At each end of a toy's row of four AAA cells, a contact takes up to 1.5 A from the last cell to a soldered 24 AWG lead above the battery bay; that makes 200,000 contacts a year. Measured from the cell's axis, the bay's roof begins 5.4 mm up and is 1.5 mm thick, with a slot 3.6 × 0.5 mm against the end wall; the door lies 5.8 mm down, and at the plus contact guard ribs on the wall leave 5.5 mm between them. One contact meets a plus pip 3.8 mm across, the other carries a coil spring 5.5 mm across, and either is pressed to the wall with about 2 N; users change the cells often.

Both ends can use the same flat strip, stamped from 0.38 mm steel and nickel-plated so that it keeps a clean contact and takes solder. It is 5.2 mm wide to pass between the guard ribs, and reaches 4.6 mm below the cell's axis, clear of the door.

At the roof it narrows to a tab 3.4 mm wide. The shoulders stop against the roof, the tab goes up through the slot, and it is bent over by 75° on top with an inside radius of 0.4 mm. That holds the contact without a screw or a rivet, and the wall behind takes the cell's push.

The tab is 6 mm long and has an eye of 1.2 mm for the lead, so the joint lies above the roof, away from the cells. Beside the eye 0.84 mm² of steel is left, which carries 1.5 A at 1.8 A/mm² and stays cool.

The model, in FreeCAD:

```python
"""End contact."""

import math
import FreeCAD as App
import Part
from FreeCAD import Vector

WALL = 1.5
BAY_TOP = 16.7
CELL_Z = 11.3
CONTACT_SHEET, CONTACT_HALF, CONTACT_LOW = 0.38, 2.6, 4.6
TAB_HALF = 1.7
END_TAB = 6
EYE_D = 1.2
TAB_ROOT = BAY_TOP + WALL - CELL_Z
TAB_R = 0.4
TAB_BEND = 75
EYE_Y = BAY_TOP - CELL_Z + END_TAB - TAB_HALF


def round_corners(plate, y, radius):
    """The plate with its two corners at y rounded."""
    corners = [e for e in plate.Edges
               if abs(e.CenterOfMass.y - y) < 1e-4 and abs(e.Length - CONTACT_SHEET) < 1e-4]
    return plate.makeFillet(radius, corners)


def flat_contact(tab):
    """A contact as it is stamped: a strip, which passes between the guard ribs and has a tab that goes up
    through the bay's roof, with an eye for its lead."""
    top = BAY_TOP - CELL_Z
    strip = Part.makeBox(2 * CONTACT_HALF, top + CONTACT_LOW, CONTACT_SHEET, Vector(-CONTACT_HALF, -CONTACT_LOW, 0))
    strip = round_corners(strip, -CONTACT_LOW, 1)
    tongue = Part.makeBox(2 * TAB_HALF, tab, CONTACT_SHEET, Vector(-TAB_HALF, top, 0))
    tongue = round_corners(tongue, top + tab, 0.8)
    eye = Part.makeCylinder(EYE_D / 2, CONTACT_SHEET + 2, Vector(0, EYE_Y, -1))
    return strip.fuse(tongue).removeSplitter().cut(eye)


TAB_AXIS = Vector(0, TAB_ROOT, CONTACT_SHEET + TAB_R)
TAB_ARC = math.radians(TAB_BEND) * (TAB_R + CONTACT_SHEET / 2)
tab = END_TAB

flat = flat_contact(tab)
root = flat.common(Part.makeBox(20, 20, 20, Vector(-10, TAB_ROOT - 20, -10)))
end = max(root.Faces, key=lambda f: f.CenterOfMass.y)
bend = end.revolve(TAB_AXIS, Vector(1, 0, 0), TAB_BEND)
tip = flat.common(Part.makeBox(20, 20, 20, Vector(-10, TAB_ROOT + TAB_ARC, -10)))
tip = tip.translated(Vector(0, -TAB_ARC, 0)).rotated(TAB_AXIS, Vector(1, 0, 0), TAB_BEND)

result = root.multiFuse([bend, tip]).removeSplitter()
Part.show(result)
```
